- Cross frame in a target drone's round body; two an aircraft, 200 a year. It hangs the engine and holds flap drives, deck and wing root.
- Datum: body axis, x sideways, z up.
- Skin bore: radius 117. Side strips inside it, 2 thick, span 78° to 102° from the crown, with notches 3° deep in both edges; top strips, 4 thick, span 21.9° to 34.7°.
- Engine rails below: seat at z −124, M5 screws at x ±15. Load 500 N up or down.
- Flap drives: M4 at x ±53, z ±14.
- Deck bracket: M4 at x ±10, z −73. Equipment needs the middle open above z −62. The deck, 128 wide and 3 thick, runs through the frame with its underside at that height.
- Cable way: 68 × 20 at z −93. Flap servo leads pass at x ±76, z 0.
- Wing root pins, in one of the two frames: 6 mm, at x ±106 to ±130, z 0.
- Heat shield: M3, 20° either side of the keel. Skin and shield are slotted at the keel for a lug, 46 wide and 11 long at the narrowest.

Everything here lies in one plane, so the frame is laser cut from 6061 plate, then drilled and tapped in a jig. The rails' M5 threads run up into its edge, and 10 mm of thickness leaves 2.5 mm on each side of them.

A lug 44 mm wide reaches through the skin to z −124, so the engine's load goes straight into metal. The cable way above weakens it. With 500 N on the two screws, the strip under the slot bends to about 13 MPa, far below the yield of 275.

The window is 76 mm wide, and 144 mm at deck level, with 7 mm corners. Four 38 mm holes save weight; the two at z 0 also pass the flap leads. Small tabs enter the side strips' notches and so set the frame's place along the body.

The root pins are pressed into 5.98 mm holes from the rim; the other frame leaves these empty.

The part in build123d (millimetres):

```python
"""Engine frame, drawn flat about the body axis: y here is the brief's z, and z runs aft from the front face."""

import math
from collections import namedtuple
from functools import cache
from build123d import *

BODY_R = 120
WALL = 3
BORE = BODY_R - WALL
GLUE, BUTT = 0.05, 0.08  # bond line of a face, and half that of a butt joint between formed pieces
FRAME_T = 10
LIGHT_T = 8
TAIL_FRAME_Y = (245, 363)
JOINT_FRAME_Y = 1898
LATCH_FRAME_Y = 2326
SILL_Z = -62
DECK_SCREW_X = 10
DECK_W = 128
CLEAT_DROP = 11
LOOM_Z = -93
LOOM_WAY = (68, 20)
LUG_Z, LUG_W, LUG_SCREW_X = -124, 44, 15
TAB_ARC = 3
Longeron = namedtuple("Longeron", "angle arc radius thick rear front")  # angles from the crown
TOP_LONGERON = Longeron(28.3, 12.8, BORE - GLUE, 4, TAIL_FRAME_Y[0], JOINT_FRAME_Y + FRAME_T)
SIDE_LONGERON = Longeron(90, 24, BORE - 2 * GLUE, 2, 235, LATCH_FRAME_Y + LIGHT_T)  # of the skins' own material: both halves of the body lap on it, 24 wide each
Panel = namedtuple("Panel", "root tip skin bond")
SKIN = 1.9
WING = Panel((110, 1724, 481, 68), (687, 847, 603, 20), SKIN, BUTT)
ROOT_PIN_D = 6
Surface = namedtuple("Surface", "panel pivot sweep inner outer hinges")
SWEEP = 11.5
FLAP = Surface(WING, (63, 580), SWEEP, 128, 431, (169, 286, 396))
FLANGE_SCREW_S, FLANGE_SCREW_Z = -10, 14
PRESS = 0.02
SHIELD_SCREW = 20
CLEAR = {3: 3.4, 4: 4.5, 5: 5.5, 6: 6.6}
PITCH = {3: 0.5, 4: 0.7, 5: 0.8, 6: 1, 12: 1}


def sin(angle):
    return math.sin(math.radians(angle))


def cos(angle):
    return math.cos(math.radians(angle))


def polar(r, angle):
    """A point of a cross-section, by its angle from the crown toward the right wing."""
    return r * sin(angle), r * cos(angle)


def facing(point, way):
    """A place whose z points along way."""
    return Location(Plane(point, z_dir=way))


def bore(d, depth, above=1):
    """What a drill takes out under a place's origin."""
    return Solid.make_cylinder(d / 2, depth + above, Plane((0, 0, -depth)))


def turned(outline):
    """A solid of revolution about z from (radius, z) corners."""
    with BuildPart() as part:
        with BuildSketch(Plane.XZ):
            Polygon(*outline, align=None)
        revolve(axis=Axis.Z)
    return part.part


@cache
def blind_thread(d, depth):
    """A tapped hole with the tap drill's run-out and point under it."""
    core, floor = (d - PITCH[d]) / 2, depth + 3 * PITCH[d]
    return turned([(0, 0), (0, -floor - 0.6 * core), (core, -floor), (core, -depth), (d / 2, -depth), (d / 2, 0)])


@cache
def frame_blank(*longerons, lugs=(), tabs=False):
    """A disc that fits the shell, notched for the longerons, with the loom's way; lugs: their angles from the crown."""
    side_longeron = SIDE_LONGERON._replace(arc=SIDE_LONGERON.arc - 2 * TAB_ARC * tabs)
    with BuildSketch() as blank:
        Circle(BORE - GLUE)
        for longeron in (side_longeron, *longerons):
            for side in (-1, 1):
                edges = [side * longeron.angle + k * (longeron.arc / 2 + 0.2) for k in (-1, 0, 1)]
                with BuildLine():
                    floor = ThreePointArc([polar(longeron.radius - longeron.thick - GLUE, a) for a in edges])
                    Polyline(floor @ 1, polar(BORE + 5, edges[2]), polar(BORE + 5, edges[0]), floor @ 0)
                make_face(mode=Mode.SUBTRACT)
        for angle in lugs:
            with Locations(Location(polar(-LUG_Z, angle), -angle)):
                Rectangle(LUG_W, 20, align=(Align.CENTER, Align.MAX))
        with Locations((0, LOOM_Z)):
            SlotOverall(*LOOM_WAY, mode=Mode.SUBTRACT)
    return blank.sketch


def both(*points):
    return [(side * x, z) for x, z in points for side in (-1, 1)]


def rim_hole(angle, thick):
    """A place on a frame's rim, with z outward."""
    return facing((*polar(BORE, angle), thick / 2), (*polar(1, angle), 0))


def edge_holes(x, z, thick, way):
    return [facing((side * x, z, thick / 2), (0, way, 0)) for side in (-1, 1)]


def cleat_holes(z):
    return both((DECK_SCREW_X, z))


def main_frame(holes, lugs=()):
    """A load frame with a lug through the keel and a sill for the deck; holes: {diameter: centres}; lugs: further ones."""
    blank = frame_blank(TOP_LONGERON, lugs=(180, *lugs), tabs=True)
    with BuildPart() as part:
        with BuildSketch():
            add(blank)
            with BuildSketch(mode=Mode.SUBTRACT) as window:
                with Locations((0, SILL_Z)):
                    Rectangle(76, 164, align=(Align.CENTER, Align.MIN))
                    Rectangle(DECK_W + 16, 34, align=(Align.CENTER, Align.MIN))
                fillet(window.vertices(), 7)
            for d, centres in [*holes.items(), (CLEAR[4], cleat_holes(SILL_Z - CLEAT_DROP))]:
                with Locations(centres):
                    Circle(d / 2, mode=Mode.SUBTRACT)
        extrude(amount=FRAME_T)
        add([at * bore(5, 26) for at in edge_holes(LUG_SCREW_X, LUG_Z, FRAME_T, -1)], mode=Mode.SUBTRACT)
        add([Rot(0, 0, 180 - angle) * at * blind_thread(5, 12) for angle in lugs for at in edge_holes(LUG_SCREW_X, LUG_Z, FRAME_T, -1)], mode=Mode.SUBTRACT)
    return part.part


def flange_screws(surface):
    """Where a drive plate's flange is screwed to a frame, in the panel's axes."""
    return [(surface.pivot[0] + FLANGE_SCREW_S, way * FLANGE_SCREW_Z) for way in (-1, 1)]


def shield_threads(thick):
    return [rim_hole(180 + side * SHIELD_SCREW, thick) * blind_thread(3, 6) for side in (-1, 1)]


LOW_HOLE = (22, both((54, -82)))  # diameter and centres

with BuildPart() as part:
    add(main_frame(dict([(CLEAR[4], both(*flange_screws(FLAP))), (38, both((86, 0), (70, 52))), LOW_HOLE])))
    add(shield_threads(FRAME_T), mode=Mode.SUBTRACT)
    add([rim_hole(side * 90, FRAME_T) * bore(ROOT_PIN_D - PRESS, 20) for side in (-1, 1)], mode=Mode.SUBTRACT)

result = part.part
```
